Plates must not slide on a serving robot's tray while it brakes at 1.2 m/s² on a 5 degree ramp, wet or dry. This part covers the tray's floor, which is 493 mm wide and 401 mm deep with corners of about 100 mm radius. In the middle of the front and rear edges the floor steps in, to 187.5 mm from the centre, over 129.5 mm to each side. A rounding of 1 mm runs along the foot of the tray's walls, which stand only 3 mm above the floor at the corners. Hot dishes stand on it, 20 kg in all, and staff lift it out to wash it. 6,000 a year.

Braking and slope together ask for a friction of 1.2/9.81 + tan 5° = 0.21. Silicone should grip wet china well above that, and it bears hot dishes and the dishwasher. Cork or felt would soak up soup.

It's a flat piece from 2 mm sheet, cut on a steel-rule die, which suits 6,000 a year and needs no mould. At 2 mm it lies flat by its own weight, so it is simply laid in, and the tray's edge still stands 1 mm above it at the corners.

The outline follows the floor 4 mm inside it all round: 485 x 393 mm, stepped in to 183.5 mm from the centre at front and rear. The gap keeps the mat off the rounding at the wall's foot, where it would ride up and curl. Cold and centred, 1 mm would just do. Warm, it wouldn't: silicone grows by about 0.025% per degree, so a mat laid back 40 degrees warm from the dishwasher is 485 x 0.00025 x 40 = 4.9 mm longer, and a 1 mm gap gives it only 2 mm to spare. The corners lie farthest out, 273 mm from the centre, and move by 273 x 0.00025 x 40 = 2.7 mm. With 4 mm, a warm mat laid in the middle still ends 1.3 mm from the wall there, clear of the 1 mm rounding. The shape is the same both ways round, so staff can't put it back wrongly.

The model, in CadQuery:

```python
"""Mat."""

import cadquery as cq

WALL = 3
COLUMN_HALF, COLUMN_IN = 124, 194.5
TRAY, TRAY_CORNER = (500, 408), 104
TRAY_BAY = (COLUMN_HALF + 2, COLUMN_IN - 3.5)  # half width and y of the bays that the columns stand in
MAT_T, MAT_INSET = 2, WALL + 4.5  # 4 mm inside the floor's edge: room to grow when warm from the dishwasher

x, y = TRAY[0] / 2 - MAT_INSET, TRAY[1] / 2 - MAT_INSET
bay_x, bay_y = TRAY_BAY[0] + MAT_INSET, TRAY_BAY[1] - MAT_INSET

bays = (
    cq.Workplane("XY")
    .pushPoints([(0, y), (0, -y)])
    .rect(2 * bay_x, 2 * (y - bay_y))
    .extrude(MAT_T)
    .edges("|Z")
    .fillet(1 + MAT_INSET)
)

mat = (
    cq.Workplane("XY")
    .rect(2 * x, 2 * y)
    .extrude(MAT_T)
    .edges("|Z")
    .fillet(TRAY_CORNER - MAT_INSET)
    .cut(bays)
)

# the corners at the mouths of the bays
mat = (
    mat.edges("|Z")
    .filter(lambda e: abs(e.Center().x) < bay_x + 1 and abs(e.Center().y) > y - 1)
    .fillet(max(4.5 - MAT_INSET, 0.8))
)

result = mat
```
